The last gear of a sprinkler's drive runs under water, free on a 2 mm steel pin, and rolls round a fixed wheel to rock the spray bar. From the gear's lower end (z = 0), a 9-tooth pinion drives it up to z = 3.1 and the fixed 30-tooth wheel spans z = 3.5 to 11.5, both with their axes 11.6 mm from the pin; teeth are 0.6 mm module at 25°, with profile shift +0.25 on pinions and -0.25 on wheels, and each mesh reduces 30:9. A washer of 9 mm radius lies on the fixed wheel up to z = 12.5, where the drum's floor also ends the room, and the drum's wall is 9.9 mm from the pin's centre. When the bar jams, the fixed wheel sees 0.5 Nm; 300,000 are made a year.

A jam puts 500 N mm / 9 mm = 56 N on the small pinion's teeth. That decides its length: 7.3 mm of it meshes with the fixed wheel, and with a form factor of 0.35 the roots see 56 / (7.3 × 0.6 × 0.35) = 36 MPa. A 2.6 mm face would see about 100 MPa, more than acetal stands. The 30-tooth wheel takes only 17 N, so 2.6 mm is enough there.

The gear is moulded in one piece in acetal, which runs on steel in water. Its short teeth have no draft. The pinion's teeth end at z = 10.8, since they reach 3.4 mm from the pin and would run into the washer. A plain 4 mm hub goes on past it to z = 12.3 and leaves 0.2 mm to the floor. The bore is 2.2 mm, and a dimple in the wheel's web sinks the gate.

The model, in CadQuery:

```python
"""Output gear. Its long pinion carries the drum's whole torque."""

from math import acos, cos, degrees, radians, sin, tan
import cadquery as cq

PLAY = 0.2
MODULE = 0.6
PRESSURE_ANGLE = 25
PINION = 9
WHEEL = 30
SHIFT = 0.25
BACKLASH = 0.22
LEVEL = 3.2
FACE_W = 2.6
HEAD_W = 8
GATE_R = 5
PIN_D = 2
BOSS_R = 2
WASHER_T = 1


def polar(r, angle):
    return r * cos(radians(angle)), r * sin(radians(angle))


def turned(points):
    """Revolves a section of (r, z) about Z."""
    return cq.Workplane("XZ").polyline(points).close().revolve(360, (0, 0, 0), (0, 1, 0))


def gear_outline(teeth, shift, z):
    """Involute teeth with flared roots, the first on +X, drawn at height z."""
    pitch, angle = MODULE * teeth / 2, radians(PRESSURE_ANGLE)
    addendum, dedendum = (0.85, 1.35) if shift > 0 else (1, 1.2)
    base, root, tip = pitch * cos(angle), pitch + MODULE * (shift - dedendum), pitch + MODULE * (shift + addendum)
    involute = lambda r: degrees(tan(acos(base / r)) - acos(base / r))
    thick = 90 / teeth + degrees((MODULE * shift * tan(angle) - BACKLASH / 4) / pitch)
    low = max(base + 0.01, root + 0.15)
    flank = [(r, thick + involute(pitch) - involute(r)) for r in (low, (low + tip) / 2, tip)]
    foot, step = flank[0][1] + degrees(0.12 / root), 360 / teeth
    outline = cq.Workplane("XY", origin=(0, 0, z)).moveTo(*polar(root, foot - step))
    for a in [k * step for k in range(teeth)]:
        rise = [polar(r, a - half) for r, half in flank]
        fall = [polar(r, a + half) for r, half in reversed(flank)]
        outline = (
            outline.lineTo(*polar(root, a - foot))
            .lineTo(*rise[0])
            .threePointArc(rise[1], rise[2])
            .lineTo(*fall[0])
            .threePointArc(fall[1], fall[2])
            .lineTo(*polar(root, a + foot))
        )
    return outline.close()


def make_gear(length):
    wheel = gear_outline(WHEEL, -SHIFT, 0.3).extrude(FACE_W)
    pinion = gear_outline(PINION, SHIFT, 0.3 + FACE_W).extrude(length - 0.3 - FACE_W)
    # a dimple sinks the gate's pip
    dimple = turned([(0, 0.3), (1.5, 0.3), (1.1, 0.7), (0, 0.7)]).translate((GATE_R, 0, 0))
    return (
        cq.Workplane("XY")
        .circle(BOSS_R)
        .extrude(0.3)
        .union(wheel)
        .union(pinion)
        .faces("<Z")
        .workplane(origin=(0, 0, 0))
        .hole(PIN_D + PLAY)
        .cut(dimple)
    )


teeth, end, bore = LEVEL + HEAD_W - 0.4, LEVEL + HEAD_W + WASHER_T + 0.1, (PIN_D + PLAY) / 2
collar = turned([(bore, teeth), (BOSS_R, teeth), (BOSS_R - 0.1, end), (bore + 0.1, end)])

result = make_gear(teeth).union(collar)
```
